Six arc magnets are glued round this ring, and two rings on one shaft make a servo motor's rotor: 20,000 rings a year. The shaft is 8.92 mm across with one straight flat 4.07 mm from its axis, and offers 21 mm of length for both; each magnet has an inner radius of 6.72 mm, spans 53 degrees and is 10.4 mm long. The two rows of magnets must stand 10 degrees apart, and each ring passes on 0.15 N m, close to a winding that reaches 155 °C.

One part can serve both rows if its magnets sit off-centre to the flat. I place them 5 degrees to one side; the second ring goes on turned over, its magnets fall 5 degrees to the other side, and the rows stand 10 degrees apart.

The ring is 13.4 mm across and 10.5 mm long. Six ribs, 0.6 mm wide and 0.4 mm high, stand in the 7 degree gaps between magnets and place them without a jig.

A flat, small ribs and an unchanging section suit pressing and sintering, which gives them without machining. The steel is magnetic, as the path behind the magnets needs, and the wall is 2.2 mm.

The bore is 9 mm with its flat at 4.15 mm, so 0.04 mm is left on the round and 0.08 mm at the flat for retaining compound, and the flat carries the torque. Until the compound sets, the two gaps together let each ring turn 4.1 degrees either way on the shaft, which could put the rows 8 degrees out. So both rings must be turned the same way, seen from one end of the shaft, until they stop against its flat, and be held there while the compound cures: both then lean alike, and the rows stay 10 degrees apart. Both ends of the bore have a small chamfer, since either end may go on first.

The model, in build123d:

```python
"""Rotor core. The second core goes on the other way round, which gives the two rows their skew."""

from build123d import *

SHEETS = 60
SHEET_T = 0.35
STACK_L = SHEETS * SHEET_T
POLES, ROWS, SKEW = 6, 2, 10
ROW_L = STACK_L / ROWS
CORE_D, CORE_BORE, CORE_FLAT, RIB_W, RIB_H = 13.4, 9, 4.15, 0.6, 0.4
CORE_CHAMFER, PUNCH_LAND = 0.2, 0.15


def core_outline():
    """A rotor core seen along the axis: a round with a rib between each two magnets, turned half the skew from the flat."""
    with BuildSketch() as outline:
        Circle(CORE_D / 2)
        with PolarLocations(CORE_D / 2, POLES, 180 / POLES + SKEW / 2):
            RectangleRounded(2 * RIB_H, RIB_W, 0.2)
    return outline.sketch


def flatted(d, flat):
    """A bore with its flat toward +x."""
    with BuildSketch() as bore:
        Circle(d / 2)
        split(bisect_by=Plane.YZ.offset(flat), keep=Keep.BOTTOM)
    return bore.sketch


def core_bore(wider=0):
    return flatted(CORE_BORE + 2 * wider, CORE_FLAT + wider)


with BuildPart() as core:
    extrude(core_outline(), ROW_L)
    extrude(core_bore(), ROW_L, mode=Mode.SUBTRACT)
    for end in (Plane.XY, Plane((0, 0, ROW_L), x_dir=(1, 0, 0), z_dir=(0, 0, -1))):
        for depth in (0, CORE_CHAMFER):
            with BuildSketch(end.offset(depth)):
                add(core_bore(PUNCH_LAND + CORE_CHAMFER - depth))
        loft(ruled=True, mode=Mode.SUBTRACT)

result = core.part
```
